Each side of a tunnel robot has wheel drives standing on its deck that need a cover against drips and fingers. Datum: deck top, the rail's centre plane, mid-length.

Toward the rail a 10 mm side plate already closes the space, from 76 to 86 mm out. Three M4 threads in its top edge, about 98 mm up and 81 mm out, lie at −100, 0 and 100 mm along.

Inside turn 42 mm pulleys, centred 60 mm up and 135 mm either way along, and their shafts end 134 mm out. Midway between them the screw head of a belt tensioner reaches 137 mm out, 48 mm up. A radio aerial stands 75 mm high at 108 mm out, 110 mm along, and must work through the cover.

The deck's edge is 150.6 mm out and 230.6 mm along, and from 135 mm along its sides taper in to 131.5 mm out at the ends. The same cover must serve both sides, turned end for end. 200 a year, damp air, painted to match.

Radio has to pass, so metal is out. At 200 large covers a year I vacuum-form 4 mm ABS over a raised tool, then trim, drill and paint it. The draw of 100 mm stretches the sheet to about 1.7 times its area, so the wall ends near 2.4 mm on average, thicker on the roof and thinner toward the foot; the model shows an even 2.5 mm. The tool sets the inside, so the clearances hold.

Forming wants slopes and round edges. The ends lean back 16 degrees, the outer side 4 degrees and the roof falls outward 3 degrees, which also sheds drips. Outer edges have a 10 mm radius. The foot reaches 149 mm out and 212 mm each way along. Near 154 mm along, where the deck tapers, its outer edge overhangs the deck by about 2 mm, while its inner edge stays just over it. At shaft height the inner wall is about 142 mm out, 8 mm clear of the shaft ends. The tensioner's screw head comes nearer, to about 5.5 mm.

The rail side and bottom are trimmed open. The roof rests on the side plate's top edge with three 4.5 mm holes for its screws, and the lower edge stops 0.4 mm above the deck, so the screws pull on the roof alone.

The model, in CadQuery:

```python
"""Tower cover. x runs out from the rail's centre plane, y along the rail from mid-length, and z up from 20 mm below the deck's top."""

import math
import cadquery as cq

DRAFT = 3
TOWER_IN, TOWER_OUT, TOWER_TOP, TOWER_HALF, TOWER_LEAN, TOWER_SIDE_LEAN = 76, 149, 121, 212, 16, 4
TOWER_FACE_OUT, TOWER_CHEEK, TOWER_R, TOWER_WALL = 131, 18, 10, 2.5
TOWER_SCREW_Y = (-100, 0, 100)
TOWER_SEAM = 0.4
DECK_TOP = 20
SIDE_T = 10
CLEAR = {3: 3.4, 4: 4.5, 5: 5.5, 6: 6.6, 10: 11}


def sin(degrees):
    return math.sin(math.radians(degrees))


def cos(degrees):
    return math.cos(math.radians(degrees))


def tan(degrees):
    return math.tan(math.radians(degrees))


TOWER_ROOF = cq.Plane((TOWER_IN, 0, TOWER_TOP), (cos(DRAFT), 0, -sin(DRAFT)), (sin(DRAFT), 0, cos(DRAFT)))


def blended(facets, radius, inset):
    """The body behind its facets (point, outward normal), alike at both ends, with every edge blended; inset moves the skin inward."""
    core = cq.Workplane().box(1000, 1000, 1000)
    for (x, y, z), (a, b, c) in facets:
        for end in (1, -1) if abs(b) > 1e-9 else (1,):
            beyond = (
                cq.Workplane(cq.Plane((x, end * y, z), normal=(a, end * b, c)))
                .workplane(offset=-radius)
                .rect(4000, 4000)
                .extrude(2000)
            )
            core = core.cut(beyond)
    core = core.solids()
    return core.shell(radius - inset, kind="arc").union(core)


def tower_form(inset=0.0):
    """A tower's skin, running on toward the rail and below the deck."""
    cheek = (TOWER_FACE_OUT, (TOWER_FACE_OUT - TOWER_IN) * tan(DRAFT) - TOWER_HALF, DECK_TOP)
    return blended([
        ((TOWER_IN, -TOWER_HALF, DECK_TOP), (tan(DRAFT), -1, tan(TOWER_LEAN))),
        (cheek, (1, -tan(TOWER_CHEEK), tan(TOWER_SIDE_LEAN))),
        ((TOWER_OUT, 0, DECK_TOP), (1, 0, tan(TOWER_SIDE_LEAN))),
        ((TOWER_IN, 0, TOWER_TOP), (sin(DRAFT), 0, cos(DRAFT))),
        ((TOWER_IN - 3 * TOWER_R, 0, 0), (-1, 0, 0)),
        ((TOWER_OUT, 0, DECK_TOP - 1.5 * TOWER_R), (tan(2 * DRAFT), 0, -1))], TOWER_R, inset)


kept = cq.Workplane(origin=(TOWER_IN, 0, DECK_TOP + TOWER_SEAM)).box(
    200, 600, 200, centered=(False, True, False)
)
screws = (
    cq.Workplane(TOWER_ROOF)
    .pushPoints([(SIDE_T / 2, y) for y in TOWER_SCREW_Y])
    .circle(CLEAR[4] / 2)
    .extrude(2 * TOWER_WALL, both=True)
)

result = tower_form().cut(tower_form(TOWER_WALL)).intersect(kept).cut(screws)
```
